In a robot's arm, the upper arm's twist drive turns your bracket, and the bracket carries the elbow drive. Datum: the centre of the twist drive's output face, z along the arm away from that drive.

- Twist output: a 10 mm pilot 3 mm high, and on a 17 mm circle four M3 threads 7.5 mm deep at 45° to x, with a 2.5 mm pin toward +x.
- Elbow drive: axis parallel to x at z = 57. It is 40 mm across, and its shoulder bears at x = 16, facing +x. From there a 30 mm pilot passes through you; its output turns at x = 25. Four M2.5 × 30 screws on a 35 mm circle, at 45° to z, enter from the drive's side, which takes up 24 mm of them.
- A small cover needs an M3 thread at y = 0, z = 24, on the face toward the drive.

Either drive can give 11 Nm. Quantity: six a year.

The two axes cross at a right angle, so the bracket is an angle: a foot on the twist output and an upright that carries the elbow drive. The drive then lies back across the twist axis.

- The upright fills x = 16 to 22. Its 6 mm takes all the thread the M2.5 screws have left, and stops 3 mm short of the turning output.
- Its ring is 42 mm across, leaving 6 mm round the pilot.
- The foot is 5 mm thick, so 10 mm screws engage 5 mm.

At 11 Nm the elbow twists the 27 × 5 mm foot beside the upright: 11,000 / (0.29 × 27 × 5²) = 56 MPa, low for 7075-T6.

Six a year are milled from solid. The angle's inside, the foot's back and the ring each need a setting. Where post and ring meet, the corners have an 8.5 mm radius for the cutter.

The part in CadQuery (millimetres):

```python
"""Elbow bracket."""

import cadquery as cq

UPPER_ARM = 175
TWIST_Z = 118
CLEAR = {2: 2.4, 2.5: 2.9, 3: 3.4, 4: 4.5, 5: 5.5}
LEAD_IN = 0.5

# reducer size 11
OD, PILOT, BORE = 40, 30, 27
PCD, COUNT, BOLT = 35, 4, 2.5
BOSS = 10
OUT_PCD, OUT_COUNT, OUT_BOLT = 17, 4, 3
DOWEL, DOWEL_PLAY = 2.5, 0.1
PAD = 5
RING_T = 6

BRACKET_C = 16
ELBOW_DRUM_R = 27
ELBOW_DRUM_SCREW = ELBOW_DRUM_R + 6

height = UPPER_ARM - TWIST_Z
r, rim = BORE / 2, OD / 2 + 1
reach, t = BRACKET_C, RING_T

# the pad that bolts to one reducer's output, at z = 0
pad = (
    cq.Workplane("XY")
    .circle(r)
    .extrude(PAD)
    .union(cq.Workplane("XY").box(reach + t, 2 * r, PAD, centered=(False, True, False)))
)

# the ring that carries the next reducer, whose axis runs along x, on its post
post = (
    cq.Workplane("YZ", origin=(reach, 0, height))
    .circle(rim)
    .extrude(t)
    .union(
        cq.Workplane("XY", origin=(reach, 0, 0))
        .box(t, 2 * r, height, centered=(False, True, False))
    )
    .edges("|X")
    .edges(cq.selectors.BoxSelector((reach - 1, -r - 1, height - rim), (reach + t + 1, r + 1, height - 1)))
    .fillet(8.5)
)

# work planes whose normals point out of the material
output_face = cq.Plane(origin=(0, 0, 0), xDir=(1, 0, 0), normal=(0, 0, -1))
case_face = cq.Plane(origin=(reach, 0, height), xDir=(0, 1, 0), normal=(-1, 0, 0))

bracket = pad.union(post)

# Pilot bore, dowel hole and screw holes of the face that bolts to a reducer's output.
bracket = (
    bracket.copyWorkplane(cq.Workplane(output_face))
    .cskHole(BOSS, BOSS + 2 * LEAD_IN, 90)
    .copyWorkplane(cq.Workplane(output_face))
    .pushPoints([(OUT_PCD / 2, 0)])
    .hole(DOWEL + DOWEL_PLAY, PAD)
    .copyWorkplane(cq.Workplane(output_face))
    .polarArray(OUT_PCD / 2, 180 / OUT_COUNT, 360, OUT_COUNT)
    .hole(CLEAR[OUT_BOLT], PAD)
)

# H7 pilot bore and tapped holes of the face that carries a reducer's case, and the drum's screw.
bracket = (
    bracket.copyWorkplane(cq.Workplane(case_face))
    .cskHole(PILOT, PILOT + 2 * LEAD_IN, 90)
    .copyWorkplane(cq.Workplane(case_face))
    .polarArray(PCD / 2, 180 / COUNT, 360, COUNT)
    .hole(BOLT, t)
    .copyWorkplane(cq.Workplane(case_face))
    .pushPoints([(0, ELBOW_DRUM_SCREW)])
    .hole(3, t)
)

result = bracket
```
